When our underwater vehicle backs into its garage, its two side frames should come to rest against something kind. Each frame shows a vertical plastic edge 25 mm wide. Two stops a garage, 16 a year.

The stop sits on a steel box rail whose front face is 80 mm high. Measured from that face, the frame's edge must halt at 80 mm. The stop's centre lines up with the edge, but the vehicle may arrive up to 25 mm to either side. An M8 screw comes through the rail and stands 22 mm out of its face.

Under a 1 g surge, the 570 kg vehicle leans on both stops with 5.6 kN. They stay in sea water, down to 1,000 m.

HDPE gives a little under a knock, does not mark the plastic frame and ignores sea water. A length of round rod, faced at both ends and tapped, is all it needs.

Its length is 80 mm, which sets where the vehicle stops.

The diameter follows from the side play. At 60 mm, with 3 mm chamfers, the face has a radius of 27 mm. With the vehicle 25 mm off, its edge covers 12.5 to 37.5 mm from the centre, and still lands on 14.5 mm of the face. That is about 500 mm²; half the surge, 2.8 kN, then presses with 5.6 MPa, well within what HDPE bears. The buffer also stays inside the 80 mm rail.

The M8 thread is 25 mm deep, so the screw's 22 mm hold over a long stretch of soft plastic and do not bottom.

The model, in FreeCAD:

```python
"""Buffer."""

import FreeCAD as App
import Part
from FreeCAD import Vector

PITCH = {3: 0.5, 4: 0.7, 5: 0.8, 6: 1, 8: 1.25, 10: 1.5, 12: 1.75, 16: 2}
FRAME_STERN = 820
POST_Y = 870
POST_D = 60


def drill(part, point, along, diameter, depth):
    return part.cut(Part.makeCylinder(diameter / 2, depth, point, along))


def tap(part, point, along, size, depth):
    """Blind threads, drilled three pitches deeper."""
    pitch = PITCH[size]
    part = drill(part, point, along, size, depth)
    return drill(part, point, along, round(size - pitch, 1), depth + 3 * pitch)


BACK_FACE = POST_Y + POST_D / 2


def make_buffer():
    lead = 3
    part = Part.makeCylinder(60 / 2, BACK_FACE - FRAME_STERN)
    rims = [e for e in part.Edges if isinstance(e.Curve, Part.Circle)]
    part = part.makeChamfer(lead, rims)
    return tap(part, Vector(0, 0, 0), Vector(0, 0, 1), 8, 25)


result = make_buffer()
Part.show(result)
```
